- Covers the opening in the side of a robot's forearm, over two 200 W motors.
- Datum: the forearm's milled side face; y along the arm, z up, height measured outward.
- The face runs from y = 185 to 646 and z = −63 to 82. Its opening runs from y = 197 to 632 and z = −49 to 68.
- The motors are 60 mm square, centred at y = 464 and 574 on z = 0, and stand 8 mm out of the face.
- A rubber gasket lies between, 0.8 mm thick when fitted.
- M4 threads in the forearm at y = 200, 344, 488 and 632, on z = −55 and 74.
- Outside: welding spatter, splashes, knocks against fixtures. It must not stand out by more than 20 mm.
- It comes off for service. 300 a year.

A flat sheet won't do, as the motors stand 8 mm proud. The cover has to be a shallow lid with a stiff rim for the gasket. At 300 a year that is an easy sand casting in A356: one pattern, no core, joint face down. It shrugs off spatter that would burn through plastic.

The lid is 461 x 145 mm and 13.2 mm high. Its pocket is 8.7 mm deep, and with the gasket its roof lies 9.5 mm off the forearm, 1.5 mm clear of the motors. The roof is 4.5 mm thick. The outer face ends 14 mm from the forearm, with a 3 mm rounded edge that slides off fixtures.

The rim is 15 mm wide along the top and bottom, where the eight M4 screws sit, and 10 mm at the ends. Screws every 144 mm press the gasket evenly. Their heads are sunk 5 mm deep, so none stands out. The walls have 2° of draft outside and 3° inside, and only the joint face and the screw holes are machined.

CAD program (CadQuery, mm):

```python
"""Motor cover. x points outward, with the forearm's milled side face at x = 152; y and z are as in the brief."""

import cadquery as cq

CLEAR = {3: 3.4, 4: 4.5, 5: 5.5, 6: 6.6, 8: 9, 10: 11, 12: 13.5, 16: 18}

RUBBER_GAP = 0.8
BEAM_X1 = 152
BEAM_Z0 = -63
BEAM_Z1 = 82
BEAM_Y0 = 185
BEAM_Y1 = 646
SIDE_COVER_X = 166
SIDE_COVER_SCREWS = [(y, z) for y in (200, 344, 488, 632) for z in (BEAM_Z0 + 8, BEAM_Z1 - 8)]
MOTOR_COVER_X = BEAM_X1 + RUBBER_GAP


def panel(width, height, radius):
    return cq.Sketch().rect(width, height).vertices().fillet(radius)


def prism(sketch, start, end, edge, draft):
    """Extrudes a sketch (drawn in y, z about the cover's middle) along X; edge rounds its last rim."""
    middle = (start, (BEAM_Y0 + BEAM_Y1) / 2, (BEAM_Z0 + BEAM_Z1) / 2)
    return (
        cq.Workplane("YZ", origin=middle)
        .placeSketch(sketch)
        .extrude(end - start, taper=draft)
        .faces(">X")
        .edges()
        .fillet(edge)
    )


def side_cover_casting():
    length, height = BEAM_Y1 - BEAM_Y0, BEAM_Z1 - BEAM_Z0
    cover = prism(panel(length, height, 7), MOTOR_COVER_X, SIDE_COVER_X, edge=3, draft=2)
    pocket = prism(panel(length - 20, height - 30, 10), MOTOR_COVER_X, SIDE_COVER_X - 4.5, edge=3, draft=3)
    return cover.cut(pocket)


cover = (
    side_cover_casting()
    .copyWorkplane(cq.Workplane("YZ", origin=(SIDE_COVER_X, 0, 0)))
    .pushPoints(SIDE_COVER_SCREWS)
    .cboreHole(CLEAR[4], 8, 5)
)

result = cover
```
